- Job: axle of a bell crank that lifts one contact rod in a circuit breaker.
- Crank: its bronze bush has a bore of 13.98 mm once pressed in, and is 42.6 mm long.
- Supports: two 3 mm sheet brackets with reamed 14 mm holes. Their outer faces are 50 mm apart, and welding may leave each up to 0.7 mm further out.
- Way in: only from the side, through a 16 mm hole in line with the brackets. Once the pin is in place, both ends are reached from below, through slots.
- Load, breaker closed: 3.5 kN at worst, on the first crank: 2.2 kN down from its rod and 1.3 kN down from the links that drive it.
- Motion: the crank swings 15 degrees, for 10,000 operations.
- Indoors, -15 to +40 °C, greased at assembly.
- Three in each breaker, 3,600 a year.

A crank under 3.5 kN needs an axle that slips in through a 16 mm hole and stays put between two welded brackets. A head could stand out only 1 mm all round and still pass that hole. So the pin is plain, with a groove for an E-clip at each end.

The grooves' inner faces are 51.4 mm apart. That is 1.4 mm more than the brackets measure, and covers 0.7 mm of weld error on each side.

At 13.92 mm the pin has 0.06 mm of play in the bush before coating. Even if the whole load acted at mid-span, bending would be 3,500 x 47 / 4 / 265 mm³ = 155 MPa; the long bush spreads it and lowers that.

It is turned from 42CrMo4, hardened to 45 HRC and ground, so that the bronze wears rather than the pin, then phosphated. The grooves go down to 10 mm, outside the brackets, where no bending reaches them.

CAD program (build123d, mm):

```python
"""Pivot pin."""

from build123d import *

WELD_PLAY = 0.7  # at each end of what lies between welded sheets
SHEET = 3
BRACKET_GAP = 22
PIVOT_D = 14
PIVOT_PLAY = 0.08  # 0.05 is left once the bush is pressed in and the pin phosphated


def outline(points):
    """A polygon; a third number rounds that corner."""
    spots = [p if isinstance(p, Vector) else Vector(p[0], p[1]) for p in points]
    turning = sum(a.cross(b).Z for a, b in zip(spots, spots[1:] + spots[:1]))
    with BuildSketch() as sketch:
        Polygon(*(spots if turning > 0 else spots[::-1]), align=None)
        for point, spot in zip(points, spots):
            if not isinstance(point, Vector) and len(point) == 3:
                fillet(sketch.vertices().sort_by_distance(spot)[0], point[2])
    return sketch.sketch


def turned(start, *steps, bore=0, edge=0.3, lead_in=0):
    """The half section of a turned piece along z: from start, each step is (diameter, up to z). edge and lead_in chamfer its ends, outside and in the bore."""
    points, z = [], start
    for diameter, end in steps:
        points += [(diameter / 2, z), (diameter / 2, end)]
        z = end
    if edge:
        first, last = points[0][0], points[-1][0]
        points = [(first - edge, start), (first, start + edge), *points[1:-1], (last, z - edge), (last - edge, z)]
    if lead_in:
        points = [(bore / 2 + lead_in, start), *points, (bore / 2 + lead_in, z)]
    return Plane.XZ * outline([(bore / 2, start + lead_in), *points, (bore / 2, z - lead_in)])


CLIPS = {4: (9, 0.7), 6: (12, 0.7), 8: (16, 1), 10: (20, 1.2), 12: (23, 1.3)}  # DIN 6799: groove, outside, thickness


def clip_end(diameter, groove, z, land=1.5):
    """The steps of a shaft's end with an E-clip's groove from z."""
    return (diameter, z), (groove, z + CLIPS[groove][1] + 0.05), (diameter, z + CLIPS[groove][1] + land)


half, diameter, clip = BRACKET_GAP + SHEET + WELD_PLAY, PIVOT_D - PIVOT_PLAY, CLIPS[10][1]
with BuildPart() as pin:
    revolve(turned(-half - clip - 2, (diameter, -half - clip - 0.05), (10, -half), *clip_end(diameter, 10, half, 2)), Axis.Z)

result = pin.part
```
